Rear body and grip of a five-core 63 A plug. Distances run from its front end.

- Front housing: internal thread 81 × 3, only 1.4 mm deep, for the first 11.5 mm. The front end squeezes an O-ring lying between radii 36 and 39.1.
- The housing's rim, at 11.5 mm, has slots 3.4 mm wide at radius 41.3. The handle must lock into one with a screwdriver, outside the sealed room.
- Terminal cover: 70.8 mm across, back at 34.8 mm; needs a backstop. Screw heads ahead of it reach out to radius 35.6.
- Locking ring: lip bore 87.1 mm, slides along the body; stop it at 26.5 mm.
- Cable seal: 49.2 mm across, 8 mm long, front at 127.5 mm. Behind it a 55.4 mm thrust ring stops at 136.5 mm, followed by a collet with six keys, 3.5 mm wide, out to radius 29.
- Gland nut: 64 × 3 thread, also 1.4 mm deep, up to 154.5 mm; 4 Nm.
- Pull 275 N; cable up to 34 mm; live cores inside; 30,000 a year.

Live cores inside call for a self-extinguishing insulator, so the handle is injection moulded in PA6 V0 with walls of about 3 mm. The mould's cavity is split lengthwise and forms both outside threads. Two cores meet at the seal's seat, so the bore narrows toward it from both ends.

The grip is 79 mm across and tapers to under 58 mm at the neck. A 92 mm collar stops the ring; a ramped shoulder and straight guide ribs lead its lip over the joint.

For the lock, a boss behind the collar has a 2.3 mm pilot, 6.6 mm long, for a 2.9 × 25 screw parallel to the axis. A channel backs the screw up to the rim. All of it lies outside the sealed bore.

Six inner ribs stand 0.3 mm behind the terminal cover. Six keyways in the tail hold the collet; they leave about 1 mm under the thread's root, the thinnest wall.

The model, in build123d:

```python
"""Handle."""

from math import radians, tan
from build123d import *

DRAFT = 0.6
SLOPE = tan(radians(DRAFT))
WALL = 3
PLAY = 0.3
OUTWARD = (Align.MIN, Align.CENTER)
PIN_AT = 1.5
SHROUD_L = 67
SOCKET_R = 43.25
BODY_THREAD_R = 40.5
BOSS_H = 6
O_RING_GAP = 2
THREAD_DEPTH = 1.4
BARREL_L = 28
COVER_T = 2.5
NOSE_L, NOSE_BORE_R = 11.5, 36.3
CREST_AT, RAMP_L, RAMP_H, GUIDE_W = 12.3, 2.5, 1.2, 2  # lead the ring's lip over the shoulder
STOP_AT, STOP_R = 26.5, 46  # keeps the ring on
BACK_RIBS, BACK_RIB_R, BACK_RIB_END, BACK_RIB_W = 6, 32.5, 72, (1.5, 2.3)  # stand behind the terminal cover
GRIP_R, CONE_AT, NECK_AT, TAIL_AT, TAIL_L = 39.5, 52.5, 96.5, 133.5, 21
NECK_R, NECK_END_R, TAIL_COLLAR_R = 28.8, 27.7, 29.7
GLAND_THREAD_R, TAIL_BORE_R, TAIL_CHAMFER = 32, 28, 1
LOCK_L = 25
LOCK_HEAD_D = 5.6
LOCK_PILOT_D = 2.3
LOCK_R, LOCK_TURN, LOCK_REACH, LOCK_BOSS_R = 41.3, 270, 3, 3.4
LOCK_SLOT_W = 3.4
LOCK_SLOT_L = 3.5
SEAL_L = 8
SEAT_R = 19.5
THRUST_ENTRY = 1
COLLET_KEYS, COLLET_KEY_R, COLLET_KEY_W = 6, 29, 3.5  # keep the nut from turning the collet
FLOOR_BACK = SHROUD_L + WALL
BARREL_AT = FLOOR_BACK + BOSS_H
PIN_L = BARREL_AT + BARREL_L - PIN_AT
COVER_BACK = PIN_AT + PIN_L + PLAY + COVER_T
HANDLE_AT = FLOOR_BACK + O_RING_GAP
SOCKET_END = HANDLE_AT + NOSE_L
NUT_AT = HANDLE_AT + TAIL_AT
LOCK_AT = SOCKET_END - LOCK_REACH + LOCK_L
THRUST_AT = NUT_AT + WALL - THRUST_ENTRY
SEAL_AT = THRUST_AT - SEAL_L
POCKET_R = NECK_END_R - WALL
GROOVE_R = BODY_THREAD_R - THREAD_DEPTH
GUIDE_R = SOCKET_R - (SOCKET_END - SHROUD_L) * SLOPE


def section(*corners):
    """A face in the XZ plane through (r, z) corners; a third number rounds that corner."""
    with BuildSketch(Plane.XZ) as face:
        Polygon(*[corner[:2] for corner in corners], align=None)
        for r, z, *radius in corners:
            if radius:
                fillet(face.vertices().sort_by_distance((r, z, 0))[0], *radius)
    return face.sketch


def forward(z):
    """The plane at z that faces the front end."""
    return Plane((0, 0, z), x_dir=(1, 0, 0), z_dir=(0, 0, -1))


def lock_bore():
    """The lock screw's pilot hole, and the way to it for head and screwdriver."""
    with BuildPart() as bore:
        with BuildSketch(Plane.XY.offset(LOCK_AT - HANDLE_AT)), PolarLocations(LOCK_R, 1, LOCK_TURN):
            Circle(LOCK_PILOT_D / 2)
        extrude(amount=HANDLE_AT + STOP_AT - LOCK_AT)
        with BuildSketch(Plane.XY.offset(LOCK_AT - HANDLE_AT)), PolarLocations(LOCK_R, 1, LOCK_TURN):
            Circle(LOCK_HEAD_D / 2 + PLAY)
        extrude(amount=TAIL_AT + TAIL_L, taper=-DRAFT)
    return bore.part


end, step, seat = TAIL_AT + TAIL_L, TAIL_AT + WALL, SEAL_AT - HANDLE_AT
with BuildPart() as back_rib:
    with BuildSketch(Plane.XY.offset(COVER_BACK + PLAY - HANDLE_AT)), Locations((BACK_RIB_R, 0)):
        Rectangle(GRIP_R - BACK_RIB_R - 0.5, BACK_RIB_W[0], align=OUTWARD)
    with BuildSketch(Plane.XY.offset(BACK_RIB_END)), Locations((BACK_RIB_R - 0.4, 0)):
        Rectangle(2, BACK_RIB_W[1], align=OUTWARD)
    loft()
with BuildPart() as handle:
    revolve(section((NOSE_BORE_R, 0), (GROOVE_R - 0.2, 0), (BODY_THREAD_R, THREAD_DEPTH), (BODY_THREAD_R, NOSE_L),
                    (GUIDE_R - 0.4, NOSE_L), (GUIDE_R, CREST_AT), (GUIDE_R - RAMP_H, CREST_AT + RAMP_L), (GRIP_R, CREST_AT + RAMP_L + 0.2),
                    (GRIP_R, STOP_AT - 0.25), (STOP_R, STOP_AT + 0.2), (STOP_R, STOP_AT + 2.2, 0.5), (GRIP_R, STOP_AT + 2.5, 0.5),
                    (GRIP_R, CONE_AT, 10), (NECK_R, NECK_AT, 40), (NECK_END_R, TAIL_AT, 0.5),
                    (TAIL_COLLAR_R, TAIL_AT, 0.8), (TAIL_COLLAR_R, step - 1), (GLAND_THREAD_R, step + 1),
                    (GLAND_THREAD_R, end - TAIL_CHAMFER), (GLAND_THREAD_R - TAIL_CHAMFER, end),
                    (TAIL_BORE_R + TAIL_L * SLOPE, end, 0.5), (TAIL_BORE_R, step), (POCKET_R, step, 0.5), (POCKET_R - SEAL_L * SLOPE, seat),
                    (SEAT_R, seat), (SEAT_R + 0.5, seat - 2, 0.5), (POCKET_R + 0.3, seat - WALL, 0.8),
                    (NECK_R - 2.6, NECK_AT, 40), (NOSE_BORE_R - 0.6, CONE_AT + WALL, 10)))
    with PolarLocations(0, BACK_RIBS):
        add(back_rib.part)
    # keyways for the collet
    with BuildSketch(forward(end)), PolarLocations(COLLET_KEY_R + 0.5 - WALL, COLLET_KEYS):
        Rectangle(WALL, COLLET_KEY_W + 1, align=OUTWARD)
    extrude(amount=end - step, taper=DRAFT, mode=Mode.SUBTRACT)
    # ribs that guide the ring
    for turn in (90, 180, 270):
        with Locations(Rot(Z=LOCK_TURN + turn) * Pos(GUIDE_R - 0.1, 0, CREST_AT)):
            Box(GUIDE_R - GRIP_R + 1, GUIDE_W, STOP_AT - NOSE_L, align=(Align.MAX, Align.CENTER, Align.MIN))
    # the fourth guide is a channel that backs the lock screw, with its boss behind it
    side = Plane.YZ.rotated((0, 0, LOCK_TURN))
    with BuildSketch(side.offset(GRIP_R - 1)), Locations((0, CREST_AT)):
        Rectangle(LOCK_SLOT_W + 2 * GUIDE_W, STOP_AT - NOSE_L, align=(Align.CENTER, Align.MIN))
    extrude(amount=GUIDE_R - GRIP_R + 0.8, taper=DRAFT)
    with BuildSketch(side.offset(STOP_R)), Locations((0, NOSE_L - LOCK_SLOT_L)):
        Rectangle(LOCK_SLOT_W, STOP_AT + 0.4 - NOSE_L + LOCK_SLOT_L, align=(Align.CENTER, Align.MIN))
    extrude(amount=GRIP_R + 0.1 - STOP_R, taper=DRAFT, mode=Mode.SUBTRACT)
    with BuildSketch(Plane.XY.offset(STOP_AT + 1)), PolarLocations(LOCK_R, 1, LOCK_TURN):
        Circle(LOCK_BOSS_R)
        Trapezoid(2 * LOCK_BOSS_R + 0.5, WALL, 85, rotation=-90, align=(Align.CENTER, Align.MAX))
    extrude(amount=LOCK_AT - HANDLE_AT - STOP_AT - 1)
    add(lock_bore(), mode=Mode.SUBTRACT)

result = handle.part
```
